- Front half of a sealed float that trims a pool cleaner under water. The whole float must lift with about 1.5 N.
- Datum: the shoulder of the arm that carries it; positions run rearward.
- The arm's shank, ahead of the shoulder, is 16 mm across. An M14 × 2 thread runs from 4 to 35 mm behind it.
- The pipe that holds the arm ends 34 mm ahead of the shoulder.
- The rear half, in PVC, meets this one at 26 mm. It is 70 mm across there, 61 mm long, with a 5 mm wall and a tongue of 63.2 to 66.8 mm diameter, 3 mm long.
- Owners screw the float off for repairs. No water may enter, down to 3 m.
- Sun, chlorine and knocks. The maker has no unscrewing moulds.

The arm enters the float, but water must not, so its thread runs in a blind socket. The socket is moulded with this half, reaches 22 mm past the seam and is closed by a 2 mm end. The only joint left is the seam.

There a groove 1.9 mm wide and 3.3 mm deep takes the rear half's tongue with cement. PVC cements well, and its weight helps set the lift. The whole egg displaces about 0.31 litres. With a 5 mm wall it weighs about 0.16 kg, which leaves about the 1.5 N asked for.

This half is a rounded nose, 70 mm across at the seam. A low band there stands 0.6 mm proud.

A pin in the cavity forms the socket, and the M14 thread is tapped afterwards in a jig, so no unscrewing core is needed. Ahead of the thread the hole widens for the 16 mm shank, and a step stops the float on the arm's shoulder.

The model, in CadQuery:

```python
"""Float front."""

import math
import cadquery as cq

DRAFT = 0.6
SLOPE = math.tan(math.radians(DRAFT))
ARM_R = 7
ARM_PITCH = 2
SHANK_R, ARM_SHOULDER = 8, 128  # the float is screwed home against this shoulder
FLOAT_FROM, FLOAT_SEAM, FLOAT_R = 95, 154, 35
FLOAT_T = 5  # trims the cleaner to stand on all three wheels under water
SOCKET_FROM, SOCKET_TO = -21, 12.5  # the float's thread, from its seam
LAP_H = 3


def turned(points):
    """A section (radius, height), revolved about the Z axis."""
    return cq.Workplane("XZ").polyline(points).close().revolve(360, (0, 0), (0, 1))


def post(z0, z1, r):
    """A drafted boss or core pin that stands at z0 and has the radius r at its tip, z1."""
    return turned([(0, z0), (r + abs(z1 - z0) * SLOPE, z0), (r, z1), (0, z1)])


def float_skin(wall):
    """The front half of the egg, so far inside its outer skin; z runs rearward from the seam."""
    length, points = FLOAT_SEAM - FLOAT_FROM + 1 - wall, []
    for degrees in range(15, 90, 15):
        r, z = math.cos(math.radians(degrees)), math.sin(math.radians(degrees))
        points.append(((FLOAT_R - wall) * r**0.95, -length * z**0.97))
    points.append((0, -length))
    return (
        cq.Workplane("XZ")
        .moveTo(0, 0)
        .lineTo(FLOAT_R - wall, 0)
        .spline(points, tangents=[(-0.03, -1), (-1, 0)], includeCurrent=True)
        .close()
        .revolve(360, (0, 0), (0, 1))
    )


def float_socket():
    """The blind socket for the arm, with its M14 thread."""
    mouth, shoulder, core = FLOAT_FROM - FLOAT_SEAM, ARM_SHOULDER - FLOAT_SEAM, ARM_R - ARM_PITCH / 2
    thread = [(ARM_R, SOCKET_FROM), (ARM_R, SOCKET_TO), (core, SOCKET_TO), (core, SOCKET_TO + 3.5), (core - 0.3, SOCKET_TO + 3.7)]
    lead = [(SHANK_R + 2.2, mouth - 2), (SHANK_R + 0.5, mouth + 2.5), (SHANK_R + 0.15, shoulder), (ARM_R + 0.16, shoulder), (ARM_R + 0.1, SOCKET_FROM)]
    return turned([(0, mouth - 2), *lead, *thread, (core - 0.35, SOCKET_TO + 7.5), (0, SOCKET_TO + 7.5)])


socket = post(-70, SOCKET_TO + 9.5, ARM_R + 3)  # closed socket for the arm
socket_top = socket.intersect(cq.Workplane("XY", origin=(0, 0, -4)).box(40, 40, 34, centered=(True, True, False)))
rim = turned([(FLOAT_R - 1, 0), (FLOAT_R + 0.6, 0), (FLOAT_R + 0.58, -1.6), (FLOAT_R - 1, -3)])
# groove for the cement
groove = turned([(FLOAT_R - 3.45, 0.5), (FLOAT_R - 1.55, 0.5), (FLOAT_R - 1.6, -LAP_H - 0.3), (FLOAT_R - 3.4, -LAP_H - 0.3)])

half = (
    float_skin(0)
    .cut(float_skin(FLOAT_T).cut(socket))
    .union(socket_top)
    .union(rim)
    .cut(groove)
    .cut(float_socket())
)

result = half
```
